A small water radiator stands on two hollow steel cross members in the base of a moulding machine. One M6 bolt holds each of its feet, and tightening that bolt must not dent the member. Design the piece that carries the bolt's pull through the member.

- The member is mild steel tube, 40 mm wide and 20 mm high with 2 mm walls, closed all round. It can be drilled to suit.
- Taking the tube's centre as datum, the bolt stands upright on the centreline of the width, 112 mm along the tube. The tube ends at 137 mm.
- The radiator's flat foot, 2 mm thick with a 6.6 mm hole, lies on the top face. A plain M6 nut, 10 mm across flats, bears underneath without a washer.
- Bolt pull when tightened: 5 kN. The radiator's own weight is negligible beside it.
- The piece must stay in place when the bolt is out.
- Indoors.
- 48 a year.

A spacer that only fills the gap between the tube's walls couldn't be welded from outside, and would shift when the bolt is out. I make a plain sleeve that enters from outside through both walls. At 20 mm long it ends flush with both faces, so foot and nut press on the sleeve and the 2 mm walls are spared.

The outside is 10 mm, the same as the nut's flats. The nut's chamfer leaves it a bearing face of at least 8.9 mm, which covers most of the ring. The bore is 7 mm and gives the M6 bolt 0.5 mm all round, enough for a hole that is a little out of place after welding. That leaves a 1.5 mm wall with a section of π/4 x (10² - 7²) = 40 mm². Under 5 kN it sees 125 MPa, about half of what S235 yields at. Right under the nut only π/4 x (8.9² - 7²) = 24 mm² touches, and the pressure there is 210 MPa, still below the yield of 235 MPa.

S235 also welds readily to the member, which keeps the sleeve in when the bolt is out. The weld is ground flush with the member's face, or foot or nut would sit on the bead instead of the sleeve. Precision tube already has both diameters, so the only work is to saw it to length. Turning it from bar would add time and gain nothing.

The model, in CadQuery:

```python
"""Crush sleeve M6x20, upright about its own middle, which sits 112 mm along the member from the tube's centre."""

import cadquery as cq

CRUSH = {6: 10, 8: 12, 10: 15, 12: 18, 14: 20}

d = 6
length = 20

result = (
    cq.Workplane("XY")
    .workplane(offset=-length / 2)
    .circle(CRUSH[d] / 2)
    .circle((d + 1) / 2)
    .extrude(length)
)
```
